An equipment deck stands on four columns above a machine booth. This member joins two columns along a long side and carries one end of every floor joist.

Datum: the middle of its length, top face level with the deck frame at 3,865 mm above the floor.

- Columns: 228.6 mm square, inner faces 5,102.8 mm apart.
- Joists: seven, 101.6 wide and 152.4 mm deep, meeting its inner side at 695 mm pitch about the middle, tops flush.
- Floor plate lies on top.
- A bracket 50.8 mm wide supports the underside for 440 mm from each column.
- A door hood below reaches up to 3,335 mm.
- Load: about 32 kN through the joists. Sag no more than 10 mm.
- Stock arrives in 6 m lengths.
- Indoors, damp. 40 pieces a year.

The load is 32 kN over a 5.1 m span. Treated as evenly spread and without help from the brackets, the moment is 32 × 5.10 / 8 = 20.4 kN m.

A 228.6 mm square box section with 6.35 mm wall has a modulus of about 395,000 mm³, so the stress is 52 MPa. The sag comes to about 6 mm. The section matches the columns' width, so the faces line up and the ends need only square cuts. It is also deep enough for the joists to meet a flat side well above its lower corner.

It is S235, sawn to 5,102.8 mm from one 6 m bar, with no joint in the span. It has no holes, because everything is welded to it. Paint follows the welding. Its underside stays 301 mm above the door hood.

CAD program (build123d, mm):

```python
"""Deck front beam."""

import functools
import math
from collections import namedtuple
from build123d import *

STEEL = "mild steel S235"
WHITE = "#ecebe2 paint"
Section = namedtuple("Section", "kind w h wall")
FRAME_TUBE = Section("box", 228.6, 228.6, 6.35)
PITCH = {3: 0.5, 4: 0.7, 5: 0.8, 6: 1, 8: 1.25, 10: 1.5, 12: 1.75, 16: 2, 20: 2.5}
LEAD_IN = 0.5
BEAM = FRAME_TUBE.w
DECK_X = 2780
PIECES = {}


def register(build, **entry):
    """Lists a piece under its function's name, and builds it only once."""
    piece = functools.cache(build)
    words = build.__name__.removeprefix("make_").replace("_", " ")
    piece.title = words[0].upper() + words[1:]
    PIECES[piece.title] = entry
    return piece


def made(material, finish=None, **more):
    return lambda build: register(build, folder=build.__name__.removeprefix("make_"), material=material, finish=finish or material, **more)


X, Y, Z = Vector(1, 0, 0), Vector(0, 1, 0), Vector(0, 0, 1)


def face_at(origin, normal, across=None):
    return Plane(origin, x_dir=across or (Y if abs(normal.X) > 0.9 else X), z_dir=normal)


def turned(profile):
    """A solid of revolution about z from (radius, z) corners."""
    with BuildPart() as part:
        with BuildSketch(Plane.XZ):
            Polygon(*profile, align=None)
        revolve(axis=Axis.Z)
    return part.part


Facing = namedtuple("Facing", "d at z length hole stock", defaults=((0, 0), 0, 0, 0, 9))
Bore = namedtuple("Bore", "d depth at z cored length", defaults=((0, 0), 0, 0, 0))  # with a length, a slot along x
Coned = namedtuple("Coned", "d depth points z", defaults=(0,))  # 60 degrees, its tip at the depth
Tapped = namedtuple("Tapped", "d depth points z through pitch", defaults=(0, False, None))
POINT = 0.3  # height of a 118 degree drill point, in diameters


def tap_drill(hole):
    """Diameter and depth of the hole under a thread."""
    pitch = hole.pitch or PITCH[hole.d]
    return round(hole.d - pitch + 0.01, 1), hole.depth + 2.5 * pitch


def cutter(feature):
    """What one feature removes, about its own origin."""
    r = feature.d / 2
    if isinstance(feature, Facing):
        with BuildPart() as part:
            with BuildSketch():
                SlotCenterToCenter(feature.length, feature.d) if feature.length else Circle(r)
            extrude(amount=feature.stock)
        return part.part
    depth = feature.depth
    if isinstance(feature, Bore):
        if not feature.length:
            return turned([(0, 0), (r + LEAD_IN, 0), (r, -LEAD_IN), (r, -depth), (0, -depth)])
        with BuildPart() as part:
            for width, deep, taper in ((feature.d, depth, 0), (feature.d + 2 * LEAD_IN, LEAD_IN, 45)):
                with BuildSketch(face_at((0, 0, 0), -Z)):
                    SlotCenterToCenter(feature.length, width)
                extrude(amount=deep, taper=taper)
        return part.part
    if isinstance(feature, Coned):
        return turned([(0, 0), (r, 0), (r, r * math.sqrt(3) - depth), (0, -depth)])
    if isinstance(feature, Tapped) and not feature.through:
        core, drilled = tap_drill(feature)
        return turned([(0, 0), (r, 0), (r, -depth), (core / 2, -depth), (core / 2, -drilled), (0, -drilled - POINT * core)])
    return turned([(0, 0), (r, 0), (r, -depth), (0, -depth - POINT * feature.d * (not getattr(feature, "flat", False)))])


def machine(*sides):
    """Cuts the features of each side from the part being built."""
    for plane, features in sides:
        for feature in features:
            tool = cutter(feature)
            points = getattr(feature, "points", None) or [feature.at]
            add([plane.location * Pos(x, y, feature.z) * tool for x, y in points], mode=Mode.SUBTRACT)


def sawn(stock, length, start=(0, 0), end=(0, 0), sides=()):
    """A length of stock along z about its middle; start and end are (mitre, bevel) in degrees."""
    kind, w, h, wall = stock
    slanted = any(start + end)
    with BuildPart() as part:
        with BuildSketch():
            if kind == "box":
                RectangleRounded(w, h, 2 * wall)
                RectangleRounded(w - 2 * wall, h - 2 * wall, wall, mode=Mode.SUBTRACT)
            elif kind == "tube":
                Circle(w / 2)
                Circle(w / 2 - wall, mode=Mode.SUBTRACT)
            elif kind == "channel":
                Rectangle(w, h, align=(Align.CENTER, Align.MIN))
                with Locations((0, wall)):
                    Rectangle(w - 2 * wall, h, align=(Align.CENTER, Align.MIN), mode=Mode.SUBTRACT)
            elif kind == "angle":
                Polygon((0, 0), (w, 0), (w, wall), (wall, wall), (wall, h), (0, h), align=None)
            else:
                Rectangle(w, h)
        extrude(amount=length / 2 + slanted * 2 * max(w, h), both=True)
        if slanted:
            for way, (mitre, bevel) in ((-1, start), (1, end)):
                normal = Vector(-math.tan(math.radians(mitre)), -math.tan(math.radians(bevel)), 1) * way
                split(bisect_by=Plane((0, 0, way * length / 2), z_dir=normal), keep=Keep.BOTTOM)
        machine(*sides)
    return part.part


@made(STEEL, WHITE)
def make_deck_front_beam():
    return sawn(FRAME_TUBE, 2 * (DECK_X - BEAM))


result = make_deck_front_beam()
```
